This plate holds a robot leg's hip drive on the end of a beam, left and right: 60 a year. Datum: hip axis, x forward, y up.

- Beam: 78 high, ends at x -76, touches your inner face. It takes four M8 at x -122 and -94, y ±18, two 10 mm dowels at x -108, y ±22, and a 20 mm cable hole between them.
- Reducer on the outer face: pilot 86 h7, ten M5 on a 96 circle.
- Inner face: two stop blocks, each on two M8 at radius 61: 11° and 27°, 183° and 199°; encoder head, M3 at x ±10, y 61, its lead at (35, 53).
- Joint cover: M4 at (±47.4, ±47.4), flats at y ±70.
- Forearm bracket on top, clear of the cover: M6 at x ±16.

Loads: 200 N m drive peak; downward 290 N at x 0, 400 at 162, 300 at 340.

All loads end at the beam joint. About the dowels' middle they add up to 200 + 290 x 0.108 + 400 x 0.27 + 300 x 0.448 = 474 N m, so each dowel takes 474 / 0.044 = 10.8 kN. In a 12 mm plate that is 90 MPa of bearing, well inside 6061, without counting the screws' friction. The dowel holes are reamed together with the beam's.

The outline follows the cover: a 75 mm radius with flats, and a tail 66 mm high to x -137. On top a seat 60 mm wide rises to y 78, so that the bracket clears the cover's flat by 8 mm. Its M6 threads run 13 mm deep into the plate's edge.

The blank is laser-cut over size, then milled, and the pilot bored. I chamfer the bore on both faces and take every hole but the seat's right through, so the same plate turned over serves the other hip.

CAD program (CadQuery, mm):

```python
"""Hip plate."""

import math
import cadquery as cq

SIDES = (-1, 1)
PITCH = {3: 0.5, 4: 0.7, 5: 0.8, 6: 1, 8: 1.25, 10: 1.5, 12: 1.75}
TAP_DRILL = {3: 2.5, 4: 3.3, 5: 4.2, 6: 5, 8: 6.8, 10: 8.5, 12: 10.2}
CLEAR = {3: 3.4, 4: 4.5, 5: 5.5, 6: 6.6, 8: 9, 10: 11}
LEAD_IN = 0.5


def both(*points):
    """The points and their mirror images in x."""
    return [(s * x, y) for x, y in points for s in SIDES]


def grid(dx, dy, x=0, y=0):
    return [(x + i * dx / 2, y + j * dy / 2) for i in SIDES for j in SIDES]


def polar(radius, angle):
    return radius * math.cos(math.radians(angle)), radius * math.sin(math.radians(angle))


def circle_of(count, diameter, start=0):
    return [polar(diameter / 2, start + 360 * k / count) for k in range(count)]


REST_SEAT = 78
REST_BRACKET_SCREWS = (-16, 16)
PLATE_T, HEAD_R, HEAD_FLAT, POD_H, POD_L = 12, 75, 70, 66, 137
TAIL_CABLE, TAIL_CABLE_D, DOWEL = -108, 20, 10
TAIL_BOLTS, TAIL_DOWELS = grid(28, 36, TAIL_CABLE), [(TAIL_CABLE, s * 22) for s in SIDES]
GEAR_PILOT = 86
GEAR_BOLTS = circle_of(10, 96, 18)
READ_HEAD_SCREWS = both((10, 61))
COVER_BOSS_R = 67
HIP_BOSS_ANGLE = 45
STOP_ANGLE = 48
OVERTRAVEL = 1
HIP_RANGE = (-30, 60)


def boss_points(angle):
    return grid(*(2 * v for v in polar(COVER_BOSS_R, angle)))


def stop_angles(low, high):
    """Where the blocks stand whose buffers meet the link just past low and high, counted forward from straight down."""
    return [end + way * (OVERTRAVEL + STOP_ANGLE) - 90 for way, end in zip(SIDES, (low, high))]


def stop_screws(angles):
    return [polar(61, a + s * 8) for a in angles for s in SIDES]


HIP_STOPS = stop_angles(*HIP_RANGE)
READ_HEAD_HOLE = (35, 53)

# Round head with a flat above and below, and a pod toward -x
pod = (
    cq.Workplane("XY")
    .center(-POD_L / 2, 0)
    .rect(POD_L, POD_H)
    .extrude(PLATE_T)
    .edges("|Z")
    .fillet(10)
)
plate = (
    cq.Workplane("XY")
    .circle(HEAD_R)
    .extrude(PLATE_T)
    .intersect(cq.Workplane("XY").rect(4 * HEAD_R, 2 * HEAD_FLAT).extrude(PLATE_T))
    .union(pod)
    .edges("|Z")
    .filter(lambda e: abs(abs(e.Center().y) - POD_H / 2) < 0.01 and e.Center().x > -HEAD_R)
    .fillet(9)
)

# Seat for the rest bracket
seat = (
    cq.Workplane("XY")
    .center(0, REST_SEAT / 2)
    .rect(60, REST_SEAT)
    .extrude(PLATE_T)
    .edges("|Z")
    .fillet(3)
)
plate = (
    plate.union(seat)
    .edges("|Z")
    .filter(lambda e: abs(abs(e.Center().x) - 30) < 0.01 and 60 < e.Center().y < HEAD_FLAT)
    .fillet(6.5)
)

# Gear pilot with a lead-in on both faces
plate = (
    plate.cut(cq.Workplane("XY").circle(GEAR_PILOT / 2).extrude(PLATE_T))
    .edges("%CIRCLE")
    .filter(lambda e: abs(e.radius() - GEAR_PILOT / 2) < 0.01)
    .chamfer(LEAD_IN)
)

plate = (
    plate.faces(">Z")
    .workplane(origin=(0, 0, 0))
    .pushPoints(GEAR_BOLTS)
    .hole(5)
    .pushPoints(stop_screws(HIP_STOPS))
    .hole(CLEAR[8])
    .pushPoints([READ_HEAD_HOLE])
    .hole(5.5)
    .pushPoints(boss_points(HIP_BOSS_ANGLE))
    .hole(CLEAR[4])
    .pushPoints(READ_HEAD_SCREWS)
    .hole(3)
    .pushPoints(TAIL_BOLTS)
    .hole(CLEAR[8])
    .pushPoints(TAIL_DOWELS)
    .hole(DOWEL)  # reamed together with the beam
    .pushPoints([(TAIL_CABLE, 0)])
    .hole(TAIL_CABLE_D)
)


def seat_holes(d, depth):
    return (
        cq.Workplane("XZ", origin=(0, REST_SEAT, PLATE_T / 2))
        .pushPoints([(x, 0) for x in REST_BRACKET_SCREWS])
        .circle(d / 2)
        .extrude(depth)
    )


# M6 threads 13 deep, drilled two pitches deeper
plate = plate.cut(seat_holes(6, 13)).cut(seat_holes(TAP_DRILL[6], 13 + 2 * PITCH[6]))

result = plate
```
